The balls in a deep-groove bearing have to be kept evenly apart. Design half of the cage that does it; two such pieces meet face to face in the ball plane and are joined for good after the balls are in.

There are nine 12 mm balls, 40 degrees apart on a 59 mm circle. The inner ring's land is 50.5 mm across and the outer ring's shoulder 67 mm; the cage must touch neither. Seals close the space 7.7 mm from the ball plane on each side.

The cage goes round at 0.4 of shaft speed, about 400 rpm, in lithium grease, from -20 to 80 °C. It carries no bearing load, only the small push of balls that run ahead or lag. At two per bearing we use 200,000 a year.

With no bearing load to carry, thin sheet is enough, and at 200,000 a year a press tool is the cheap way to form it. I use 0.8 mm DC01: a flat ring blank with nine pockets pressed in, trimmed, pierced and tumbled to take off the burrs.

The ribbon is 6 mm wide, from 53 to 65 mm across, which leaves 1.25 mm to the inner ring and 1 mm to the outer. Each pocket is a sphere of 6.2 mm radius, 0.2 over the ball, so the balls locate the cage and still roll freely. The pocket backs reach 7.0 mm, 0.7 short of the seals.

Between the pockets lie nine flats, each with a 1.6 mm hole for a 1.5 mm rivet. Rivets can be closed with the balls in place and need no heat near the hardened rings.

The model, in CadQuery:

```python
"""Cage half. A waved ribbon: a pocket for each ball, a rivet hole in each flat."""

import cadquery as cq

BALLS, BALL_D, PITCH_D = 9, 12, 59  # rated 29.5 kN dynamic (ISO 281) and 18.1 kN static (ISO 76)
CAGE_WIDTH, CAGE_SHEET, POCKET_PLAY, POCKET_BEND = 6, 0.8, 0.2, 2.8
RIVET_HOLE = 1.6
BALL_STEP = 360 / BALLS


def make_cage_form(lift):
    """All that lies under the waved face of a cage half: lift is 0 for its inside, the sheet for its outside."""
    ball = (
        cq.Workplane("XY")
        .sphere(BALL_D / 2 + POCKET_PLAY + lift)
        .rotate((0, 0, 0), (0, 1, 0), 90)
        .val()
    )
    balls = (
        cq.Workplane("XY")
        .polarArray(PITCH_D / 2, 0, 360, BALLS)
        .eachpoint(lambda place: ball.moved(place))
    )
    # the rims of the pockets, without the outer rim of the disc
    reach = PITCH_D / 2 + 0.75 * BALL_D
    rims = cq.selectors.BoxSelector(
        (-reach, -reach, lift - 0.1), (reach, reach, lift + 0.1), boundingbox=True
    )
    return (
        cq.Workplane("XY", origin=(0, 0, lift))
        .circle(PITCH_D / 2 + BALL_D)
        .extrude(-BALL_D)
        .union(balls)
        .edges(rims)
        .fillet(POCKET_BEND + CAGE_SHEET - lift)
    )


outside, inside = make_cage_form(CAGE_SHEET), make_cage_form(0)
cage = (
    cq.Workplane("XY")
    .circle((PITCH_D + CAGE_WIDTH) / 2)
    .circle((PITCH_D - CAGE_WIDTH) / 2)
    .polarArray(PITCH_D / 2, BALL_STEP / 2, 360, BALLS)
    .circle(RIVET_HOLE / 2)
    .extrude(BALL_D)
    .intersect(outside)
    .cut(inside)
)

result = cage
```
